- Catches water that drips from the shut loading door of a wash chamber, and leads it into a hose.
- Datum: the top rear edge of the 50 × 50 mm steel frame rail in front of it, at the door's middle.
- The rail's rear face is free to carry the gutter.
- Two door leaves hang above and reach 375 mm to each side. Their lower edges are 9 to 30 mm behind the rail.
- The chamber's door frame drips too: 368 mm to each side, 33 to 48 mm behind the rail.
- Three plastic door guides overhang the rail by 46 mm at datum height. The outer ones end 400 mm from the middle.
- The drain hose starts 290 mm to the right, 30 mm behind the rail, on a 10 mm steel tube. It returns the water to a box whose inlet is 145 mm below the datum.
- Drips only, at up to 60 °C, with traces of surfactant.
- 30 a year.

The wet lower edges lie between 9 and 48 mm behind the rail, so a narrow trough against the rail's rear face catches their drips. At 60 mm wide outside it reaches 12 mm past the door frame. At 820 mm long it extends 35 mm beyond the leaves on each side and 10 mm beyond the outer guides.

I fold it from 2 mm 304 sheet, cut by laser, with all four edges turned up and the corners welded shut. The steel matches the frame, to which its front wall is welded, and it sees only drips.

It is 32 mm deep. Its rim lies 10 mm below the guides, and its whole front wall still bears on the rail. If the hose blocks, it holds 816 × 56 × 30 mm³ = 1.4 l before it runs over.

The single hole in the floor is for the drain tube, 290 mm from the middle and halfway across. It is 10.2 mm wide, because a 10 mm hole would leave the 10 mm tube no play, and the tube might not enter. The floor lies 103 mm above the box's inlet, so the water runs off without a pump.

The part in CadQuery (millimetres):

```python
"""Door gutter.

The origin is the middle of its underside, 30 mm behind the brief's datum and 42 mm below it.
x points right, y to the rear and z up.
"""

import cadquery as cq

PAN_T = 2
GUTTER = (820, 60, 32)
GUTTER_DRAIN_X = 290
STUB = (10, 1, 25)
STUB_PLAY = 0.2  # on the diameter of the hole that the drain tube is welded into


def bend_radius(t):
    return t if t < 3 else 1.5 * t


def folded(plane, width, depth, t, flat):
    """Sheet of thickness t with square bends: a channel drawn on a plane, run out by flat to both sides."""
    half = width / 2
    inner = bend_radius(t)
    outer = inner + t
    return (
        cq.Workplane(plane)
        .moveTo(-half, depth)
        .lineTo(-half, outer)
        .tangentArcPoint((outer, -outer))
        .lineTo(half - outer, 0)
        .tangentArcPoint((outer, outer))
        .lineTo(half, depth)
        .lineTo(half - t, depth)
        .lineTo(half - t, outer)
        .tangentArcPoint((-inner, -inner))
        .lineTo(-half + outer, t)
        .tangentArcPoint((-inner, inner))
        .lineTo(-half + t, depth)
        .close()
        .extrude(flat, both=True)
    )


def tray(length, width, depth, t):
    """Sheet with four edges folded up; the corners are welded shut."""
    bend = t + bend_radius(t)
    ends = folded("XZ", length, depth, t, width / 2 - bend)
    sides = folded("YZ", width, depth, t, length / 2 - bend)
    return ends.union(sides)


def make_door_gutter():
    # catches what drips from the leaves
    drain = cq.Workplane("XY").center(GUTTER_DRAIN_X, 0).circle((STUB[0] + STUB_PLAY) / 2).extrude(PAN_T)
    return tray(*GUTTER, PAN_T).cut(drain)


result = make_door_gutter()
```
